- Closes the filter basket of a pool robot and hangs it from the lid. The owner must part the two by hand to empty it.
- Datum: mid-width, midway between axles, 2 mm above the floor; y rearward, z up.
- Basket rim: 176 × 110 mm outside, corner radius 10, wall 2.2 mm, top at z 240, centred on y −28. A flange sticks out below z 229.5, except on the two sides within 13 mm of y −28.
- Basket barbs: one on each side at y −28, 12 mm wide, shelf at z 219, tip at x ±90.8.
- Lid: four 3.5 mm screws from below at x ±55, y −62 and 8; its bosses end at z 242.5.
- It passes a hatch from x −95 to 95, y −89 to 32.
- Hanging load: 10 N of debris plus the basket. Dirty mesh adds 10 kPa inside, which swells the rim and pulls the basket down with about 140 N, until it rests on the chassis 1 mm lower.
- Grit of 0.15 mm should not get past the rim.
- 40,000 a year, always wet.

The rim seals best if pressure helps, so a skirt stands outside it. The skirt is 10 mm deep with 0.2 mm of play, and a swelling basket presses itself against it. A 5 mm lip inside the rim makes the path for grit longer. While the basket is clean the 0.2 mm remains, so the seal against 0.15 mm grit has to be tested.

PP is chosen for the two side loops, which must bend each time the basket is emptied. Each hangs 21 mm down to the barb, is free to bend over the lower 18 mm and is 2 mm thick at its root. Clearing the 2.3 mm barb strains it by about 1.5 × 2 × 2.3 / 18² = 2.1 %, which PP bears repeatedly. Under a dirty basket each loop carries up to 70 N, which is only 3 MPa in the two legs beside its window. Slits of 2 mm free the loops from the skirt's lower 7 mm, and their flared feet serve as lead-in and finger tabs.

Run up to the plate, those four slits would be gaps in the skirt that pressure can't close. Only the rim's top, hanging 0.05 mm under the plate, would stop grit there, and mouldings of this size aren't flat enough to keep out 0.15 mm. So the slits end 3 mm below the plate, and a closed band of skirt runs on past each loop. Even if the rim sinks by the full 1 mm, 2 mm of it stays behind the band. At the loops, 10 kPa would swell a plain 2.2 mm wall, 90 mm long between its corners, by 0.01 × 90⁴ / (32 × 1300 × 2.2³) = 1.5 mm. The flange stiffens the rim, but 0.2 mm is enough to press it on the band. The skirt is shallowest there, so the grit test has to cover the loops too.

The top is a flat 2.5 mm plate, 182 × 116 mm, with four screw holes. Slides form the outside and the window of each loop.

CAD program (CadQuery, mm):

```python
"""Basket cover."""

import math
import cadquery as cq

FAR = 260  # beyond every piece
WALL = 2.5
SHUT = 0.05
DRAFT = math.tan(math.radians(1))
FINE_DRAFT = math.tan(math.radians(0.6))
BASKET_Y, BASKET_Z, BASKET_WALL, BASKET_CORNER = -28, (20, 240), 2.2, 10
BASKET_HEAD = (88, 55)
LATCH_Z = 219
LATCH_HALF = 12
BARB_HALF = 6
LATCH_LOOP = [(88.3, BASKET_Z[1]), (88.6, LATCH_Z - 6), (91.3, LATCH_Z - 12), (92.7, LATCH_Z - 11.3), (90.7, LATCH_Z - 5.7), (90.3, BASKET_Z[1])]
BASKET_MOUTH = (BASKET_HEAD[0], BASKET_Y - BASKET_HEAD[1], BASKET_Y + BASKET_HEAD[1], BASKET_CORNER)
SKIRT_H, SKIRT_PLAY, SKIRT_LEAD, LOOP_SLIT = 10, 0.2, 1, 2
SKIRT_BAND = 3  # above the slits the skirt runs on closed, and seals the rim past the loops
LID_SCREWS = [(x, y) for x in (-55, 55) for y in (-62, 8)]


def frame(half, y0, y1, corner, z, grow=0.0):
    """A level rectangle with round corners, centred across the robot."""
    plan = cq.Sketch().rect(2 * (half + grow), y1 - y0 + 2 * grow).vertices().fillet(corner + grow)
    return plan.moved(cq.Location(cq.Vector(0, (y0 + y1) / 2, z)))


def tub(size, z0, z1, grow=0.0, draft=DRAFT):
    """A round-cornered box (half width, front, back, corner) that narrows from z0 to z1."""
    return (
        cq.Workplane()
        .placeSketch(frame(*size, z0, grow), frame(*size, z1, grow - draft * abs(z1 - z0)))
        .loft(ruled=True)
    )


def band(half, z0, z1, draft):
    """A strip right across the robot, centred on the basket; it narrows from z0 to z1."""
    end = half - draft * abs(z1 - z0)
    return (
        cq.Workplane("YZ")
        .polyline([(BASKET_Y - half, z0), (BASKET_Y + half, z0), (BASKET_Y + end, z1), (BASKET_Y - end, z1)])
        .close()
        .extrude(FAR, both=True)
    )


top = BASKET_Z[1]
size, hem = BASKET_MOUTH, top - SKIRT_H

# skirt
slits = band(LATCH_HALF + LOOP_SLIT, top - SKIRT_BAND, hem - 1, -DRAFT)
cover = (
    tub(size, top, hem, 2.5)
    .cut(tub(size, top, hem, SKIRT_PLAY, -FINE_DRAFT))
    .cut(tub(size, hem, hem + 2 * SKIRT_LEAD, SKIRT_PLAY + SKIRT_LEAD, 0.5))
    .cut(slits)
)

# lid and the lip inside the basket
lip = tub(size, top + 1, top - 5, -BASKET_WALL - 0.15, 3 * DRAFT).cut(tub(size, top - 6, top + 2, -BASKET_WALL - 2))
cover = cover.union(tub(size, top, top + WALL, 3)).union(lip)

# latch loops
window = cq.Workplane(origin=(0, BASKET_Y, LATCH_Z - SHUT)).box(
    2 * FAR, 2 * (BARB_HALF + 0.6), 10 + SHUT, centered=(True, True, False)
)
loop = (
    cq.Workplane("XZ")
    .polyline(LATCH_LOOP)
    .close()
    .extrude(FAR, both=True)
    .intersect(band(LATCH_HALF, top, 0, FINE_DRAFT))
    .cut(window)
)
cover = cover.union(loop).union(loop.mirror("YZ"))

# screw holes
screws = cq.Workplane(origin=(0, 0, top - 1)).pushPoints(LID_SCREWS).circle(1.9).extrude(WALL + 2)
result = cover.cut(screws)
```
